Two lead-acid batteries stand side by side in a cart and must not lift when it crosses a door sill. One piece holds both down and comes off by hand.

Datum: the axis of an M12 rod that stands midway between the batteries, at the level of their tops.

- Each battery is 330 mm long and 172 mm wide. Their facing sides are 11 mm either side of the rod.
- Bare poles, 20 mm across and 10 mm high, stand at 135 mm along and 42 mm across from the rod, in all four directions.
- A hand knob on the rod presses the piece down. The rod ends 24 mm above the battery tops.
- Each battery may push up with 300 N.
- The piece may turn while the knob is tightened, and must never come near a pole.
- Dry indoor use; 200 a year.

A short circuit is the real danger here, so the length comes first. The nearest pole edge is 131 mm from the rod. A strip of 160 × 40 mm with rounded corners sweeps a radius of 81 mm, and stays more than 45 mm away from every pole however it turns. It still lies on 69 mm of each battery.

I mill it from 6 mm glass-epoxy laminate (FR4), which doesn't conduct. If each battery pushes with 300 N halfway along the strip, 45 mm from the rod, the bending is 13.5 N m. Beside the 13.5 mm hole 26.5 mm of width is left, and the stress there is 85 MPa. The laminate breaks in bending at about 340 MPa, four times as much. At 6 mm it also leaves 18 mm of rod for the knob's thread.

The router mills the outline and one hole, and there is nothing to bend or plate.

The length keeps the strip off the poles only while it is on its rod, and that is why it isn't steel. Taken off by hand, it is 160 mm long over poles that face each other with 64 mm between their edges, and a bare steel strip that dropped there could short both batteries. The laminate can fall across them and no current flows.

The part in CadQuery (millimetres):

```python
"""Battery strip, of glass-epoxy laminate: in steel it could short the batteries when it is taken off."""

import cadquery as cq

CLEAR = {3: 3.4, 4: 4.5, 5: 5.5, 6: 6.6, 8: 9, 10: 11, 12: 13.5}  # ISO 273 medium
STRIP_L = 160
STRIP_W = 40
STRIP_T = 6

result = (
    cq.Workplane("XY")
    .box(STRIP_W, STRIP_L, STRIP_T, centered=(True, True, False))
    .edges("|Z")
    .fillet(8)
    .faces(">Z")
    .workplane(origin=(0, 0, STRIP_T))
    .hole(CLEAR[12])
)
```
